A flat link opens the door of a tool changer. Its fixed end turns below the lower edge of an 11.5 mm steel plate, and we need the piece that holds the pivot off that edge.

Datum is the edge. The link's plastic bush has a flange 18 mm across, whose upper face runs 4.5 mm below it. A 10 mm steel sleeve inside the bush must be clamped firmly against your part by an M5 screw from below, at 3 N m, while the bush stays free to turn through 75°. The link pulls sideways with about 10 N. Chips and coolant reach the spot. One for each changer, 300 a year.

The part does two things: it is a solid stop for the clamped sleeve, and a smooth face for the bush's flange. A plain ring does both. Its length is the given 4.5 mm, and at 18 mm across it backs the whole flange.

The bore is 5.3 mm, close round the M5 screw, so the ring sits within 0.15 mm of the screw's axis. The ring stands out about 3 mm on each side of the plate's edge, which does no harm at 10 N.

Coolant would rust plain steel and roughen the running face, and paint would wear off. I therefore use 303 stainless, which also turns easily. It is drilled and parted off from ground bar, so the outside needs no cut, then faced to length. The edges are broken by 0.2 mm, too little to narrow the faces.

CAD program (FreeCAD, mm):

```python
"""Link anchor. Stands the door link's fixed pivot off the end plate's lower edge.

The origin is the middle of the face toward the link's bush; the plate's edge lies on the other face, at z = 4.5."""

import FreeCAD as App
import Part
from FreeCAD import Vector

RIM_Z = 95
SHROUD_H = 108
ROOF_Z = RIM_Z + SHROUD_H
DOOR_T = 3
DOOR_GAP = 4.5
DOOR_Z = ROOF_Z + DOOR_GAP + DOOR_T
LINK_T = 3
PIVOT_FLANGE_T = 1
SLEEVE_BORE = 5.3
SLEEVE_EDGE = 0.2
LINK_Z = DOOR_Z + PIVOT_FLANGE_T
ANCHOR_D = 18
ANCHOR_Z = LINK_Z + LINK_T + PIVOT_FLANGE_T
BEAM_Z = RIM_Z + 132
END_PLATE_Z = BEAM_Z - 7
bore = SLEEVE_BORE
outside = ANCHOR_D
length = END_PLATE_Z - ANCHOR_Z
edge = SLEEVE_EDGE

ring = Part.makeCylinder(outside / 2, length)
ring = ring.cut(Part.makeCylinder(bore / 2, length + 2, Vector(0, 0, -1)))
ring = ring.makeChamfer(edge, [e for e in ring.Edges if isinstance(e.Curve, Part.Circle)])

result = ring
Part.show(result)
```
